Each of eight lift rotors on a cargo drone has a carbon hub, 40 mm across and 24 thick, clamped to its motor by four M4 cap screws on a 23 mm circle. Something is needed on the hub's free face to keep the screw heads from crushing it: 320 a year, spinning at up to 4,200 rpm in rain and dust. From that face as datum, the motor's 10 mm centring shaft stands 2 mm proud in the middle; the joint passes 8 N·m, and thrust may pull the rotor against the heads with 155 N.

The carbon is the weak partner. At 2 kN a screw, a 7 mm head alone would press on it with nearly 90 MPa. A common plate gives about 990 mm² under all four, or roughly 8 MPa if it spreads the load evenly.

A flat disc does the job, so it is laser cut from 3 mm 6061, tumbled to take off the sharp edge and anodised. At 38 mm across it stays inside the hub's rim.

The centre hole is 10.3 mm and clears the shaft; 3 mm of thickness also buries the shaft's end. The four 4.5 mm holes leave over 5 mm to the rim and 4 mm to the centre hole. Being round and symmetrical, the plate adds no imbalance and fits either way up.

CAD program (CadQuery, mm):

```python
"""Rotor plate."""

import math
import cadquery as cq

CLEAR = {3: 3.4, 4: 4.5, 5: 5.5, 6: 6.6}
HUB_PCD = 23
HUB_PILOT = 10
ADAPTER_D = 38
ROTOR_PLATE_T = 3


def circle_of(pcd, count):
    return [(pcd / 2 * math.cos(a), pcd / 2 * math.sin(a)) for a in (math.radians(360 * (k + 0.5) / count) for k in range(count))]


d = ADAPTER_D
thickness = ROTOR_PLATE_T
pcd = HUB_PCD
count = 4
screw = 4

# A piece cut from sheet, with its middle on z = 0.
result = (
    cq.Workplane("XY")
    .circle(d / 2)
    .circle(HUB_PILOT / 2 + 0.15)
    .pushPoints(circle_of(pcd, count))
    .circle(CLEAR[screw] / 2)
    .extrude(thickness / 2, both=True)
)
```
